- Guides a helicopter's swashplate up and down round the turning mast.
- Datum: mast axis; z from the top face of the gearbox housing.
- Housing: bore 52, free for 2 below the face, then a shaft seal. Four M5 threads on a 70 circle.
- The mast is 35 across and must not touch.
- The swashplate's steel ball has a plain bore of 40 and is 40 long. Its centre slides 12 either way from z 49 and must be stopped at both ends.
- Three actuators can push it against a stop with 2.4 kN; sideways it sees 300 N.
- Constant small movements; salt air. Ten a year.

The space is a thin ring: 35 mm of mast inside, 40 mm of ball outside. I bore the sleeve to 35.8 mm, which leaves 0.4 mm round the mast, and finish the outside at 39.96 mm. The wall is then about 2 mm, so I use 7075. Hard anodising gives the steel ball a hard surface to slide on; it needs grease, and its wear must be tested. A layer of 0.05 mm adds 0.05 mm to a diameter, more than the ball's 0.04 mm of play, so I turn the outside to 39.91 mm and the spigot to 51.91 mm before it.

A 46 mm shoulder at z 17 stops the ball at the bottom. At the top a circlip stops it at z 81; the ball can't pass a solid shoulder at assembly. Under the groove only 0.85 mm of wall is left, yet 2.4 kN over its 98 mm² is 25 MPa.

An 82 mm flange, 5 mm thick, takes the four screws. A 1.5 mm spigot in the housing's bore centres the sleeve and ends 0.5 mm above the seal. A 2 mm spigot would leave no gap: a seal that stands 0.2 mm proud would hold the flange off the housing.

The model, in OpenSCAD:

```openscad
// Guide sleeve. Here z = 156 is the top face of the gearbox housing, the brief's z 0.

$fn = 180;

CLEAR = 5.5;  // M5
LEAD = 0.5;  // lead-in chamfer

INPUT_Z = 710;
SLIDE = 0.04;
TOWER_TOP = 156;
SLEEVE_PCD = 70;
SWASH_Z = 915;
SWASH_LIFT = 12;
SWASH_BALL = [40, 68, 40, 24, 60];
SLEEVE_FLANGE = 5;
CIRCLIP = [37.5, 1.85];  // DIN 471: groove, its width
SLEEVE_SPIGOT = 1.5;  // ends 0.5 above the shaft seal
BORE = 35.8;
eps = 0.1;

d = SWASH_BALL[0] - SLIDE;
low = SWASH_Z - INPUT_Z - (SWASH_LIFT + SWASH_BALL[2] / 2);
high = SWASH_Z - INPUT_Z + (SWASH_LIFT + SWASH_BALL[2] / 2);
flange = TOWER_TOP + SLEEVE_FLANGE;
spigot_r = (52 - SLIDE) / 2;
flange_r = 82 / 2;

module half_section() {
    polygon([
        [BORE / 2, TOWER_TOP - SLEEVE_SPIGOT],
        [spigot_r - LEAD, TOWER_TOP - SLEEVE_SPIGOT],
        [spigot_r, TOWER_TOP - SLEEVE_SPIGOT + LEAD],
        [spigot_r, TOWER_TOP],
        [flange_r - LEAD, TOWER_TOP],
        [flange_r, TOWER_TOP + LEAD],
        [flange_r, flange - LEAD],
        [flange_r - LEAD, flange],
        [46 / 2, flange],
        [46 / 2, low],
        [d / 2, low],
        [d / 2, high],
        [CIRCLIP[0] / 2, high],
        [CIRCLIP[0] / 2, high + CIRCLIP[1]],
        [d / 2, high + CIRCLIP[1]],
        [d / 2, high + 6 - LEAD],
        [d / 2 - LEAD, high + 6],
        [BORE / 2, high + 6]
    ]);
}

difference() {
    rotate_extrude() half_section();

    // flange screws
    for (a = [45 : 90 : 315])
        rotate([0, 0, a])
            translate([SLEEVE_PCD / 2, 0, TOWER_TOP - eps])
                cylinder(d = CLEAR, h = SLEEVE_FLANGE + 2 * eps);
}
```
